A side wall of the motor box on a racing quadcopter's arm. Datum: the motor's axis, at mid-height of the arm.

- Floor and top plate: 3 mm thick, inner faces 10 mm below and above mid-height. Each has 6 mm tabs at 42.5 mm towards the hub and 29 mm outward, which this part must hold.
- Arm: 20 mm square, up to 0.1 oversize, against the inner face. It ends 16 mm short of the motor's axis. An M3 bolt crosses it 38 mm towards the hub.
- An M3 cross post sits 23 mm outward at mid-height.
- Motor: its base, up to 50 mm across, lies on the top plate. The plate spreads over this wall there, to about 15 mm from the centreline.
- Motor screws: on a 25 to 30 mm circle at 45 degrees, heads up to 7 mm wide and 4 high under the top plate. They go in from below with the box closed, beside the floor, which narrows to 5 mm either side of the centreline within 16 mm of the axis.
- Thrust: 50 N, shared with the opposite wall.
- 1,200 a year of this hand; no dies.

The motor's screws decide this wall. Their heads overlap its inner face, which stands 10 mm from the centreline. I rout the plate from 3 mm phenolic laminate and cut two scallops 5 mm deep in its upper edge, centred 10 mm to either side of the axis. They clear heads 4 mm high.

Under each scallop a pocket, 9 mm wide and 2 deep, is routed into the inner face. It gives the screws room on their way up, and a ball-ended key reaches them at 10 degrees or less. A through window would do the same, but the pocket keeps a 1 mm skin. It also makes the plate handed.

As drawn, screws with 7 mm heads don't go in from below. The pocket stops 3 mm above the lower edge, and there the floor and this wall leave 10 - 5 = 5 mm. A head 7 mm wide and 4 high on a 4 mm shank needs 3.5 + 2 = 5.5 mm, however it is tipped. The lower edge must be notched right through under each pocket, 9 mm wide and 3 high. From the floor's edge to the skin there are then √(7² + 3²) = 7.6 mm, and the screw slides in aslant. The skin left between notch and scallop is 12 mm high and 1 thick. Half the thrust bends it to 25 x 14.5 / (1 x 12² / 6) = 15 MPa, where the laminate bears some 100.

The ends are 31 mm high, to surround the tab slots. Between them the upper edge drops level with the underside of the top plate, from 23.5 mm inward to 23 outward, so a 50 mm motor base lies flat. The slots are 3.3 mm wide, with the extra play outward for thick sheet and tube.

The model, in build123d:

```python
"""Motor side plate, lying on its outer face: x runs outward from the motor's axis, y up from mid-height, and the face at z = 3 goes against the arm."""

from build123d import *

PLATE = 3
TUBE = 20
M3_HOLE = 3.2
TAB = 6
SLOT_PLAY = 0.15
STOCK_PLAY = 0.15  # more on the outer side of a side plate's slots, for thick sheet on thick tube
SLOT_ROW = (TUBE + PLATE + STOCK_PLAY) / 2
RELIEF, RELIEF_IN = 0.8, 0.5
SIDE_HEIGHT = 31
BOX_FROM = -51.5
BOX_TIP = 37
BOX_CROSS = -38
BOX_TABS = (-42.5, 29)
CROSS_POST = 23
SIDE_STEP, EAR_RISE, FOOT_RISE = -23.5, (23, 24), (14.5, 22)  # the ends of the side plate's waist; a 50 mm motor base lies flat between the ears
SCALLOP, SCALLOP_AT = (11, 5), 10  # room for M4 heads under the motor
KEY_POCKET, KEY_POCKET_END, KEY_POCKET_DEPTH = (9, 2), -7, 2  # width and corner radius, lower end, depth


def contour(corners):
    """A face through corners (x, y, radius)."""
    with BuildSketch() as face:
        Polygon(*[c[:2] for c in corners], align=None)
        for x, y, radius in corners:
            if radius:
                fillet(face.vertices().sort_by_distance((x, y, 0))[0], radius)
    return face.sketch


def keyed_slot(length, extra=0):
    """The slot for a tab, with relieved corners."""
    length, width = length + SLOT_PLAY, PLATE + SLOT_PLAY + extra
    with BuildSketch() as slot:
        Rectangle(length, width)
        with GridLocations(length - 2 * RELIEF_IN, width - 2 * RELIEF_IN, 2, 2):
            Circle(RELIEF)
    return slot.sketch


def key_pockets():
    """The two pockets in a motor side plate; they open into the scallops."""
    width, radius = KEY_POCKET
    top = TUBE / 2 - SCALLOP[1] / 2 + radius
    with BuildSketch() as pockets:
        with Locations(*[(x, (top + KEY_POCKET_END) / 2) for x in (-SCALLOP_AT, SCALLOP_AT)]):
            RectangleRounded(width, top - KEY_POCKET_END, radius)
    return pockets.sketch


edge, waist = SIDE_HEIGHT / 2, TUBE / 2
(width, depth), draft = SCALLOP, 1
scallops = [(x + along, waist - down, radius) for x in (-SCALLOP_AT, SCALLOP_AT)
            for along, down, radius in ((-width / 2, 0, 0.5), (draft - width / 2, depth, 2), (width / 2 - draft, depth, 2), (width / 2, 0, 0.5))]
top = [(BOX_FROM, edge, 1), (SIDE_STEP, edge, 0.5), (SIDE_STEP, waist, 1.5), *scallops, (EAR_RISE[0], waist, 1), (EAR_RISE[1], edge, 1), (BOX_TIP, edge, 1.5)]
bottom = [(BOX_TIP, -edge, 1.5), (FOOT_RISE[1], -edge, 2), (FOOT_RISE[0], -waist, 12), (SIDE_STEP, -waist, 1), (SIDE_STEP, -edge, 0.5), (BOX_FROM, -edge, 1)]
with BuildPart() as plate:
    extrude(contour(top + bottom), PLATE)
    with BuildSketch():
        with Locations(*[(x, side * SLOT_ROW) for x in BOX_TABS for side in (1, -1)]):
            add(keyed_slot(TAB, STOCK_PLAY))
        with Locations((BOX_CROSS, 0), (CROSS_POST, 0)):
            Circle(M3_HOLE / 2)
    extrude(amount=PLATE, mode=Mode.SUBTRACT)
    with BuildSketch(Plane.XY.offset(PLATE)):
        add(key_pockets())
    extrude(amount=-KEY_POCKET_DEPTH, mode=Mode.SUBTRACT)

result = plate.part
```
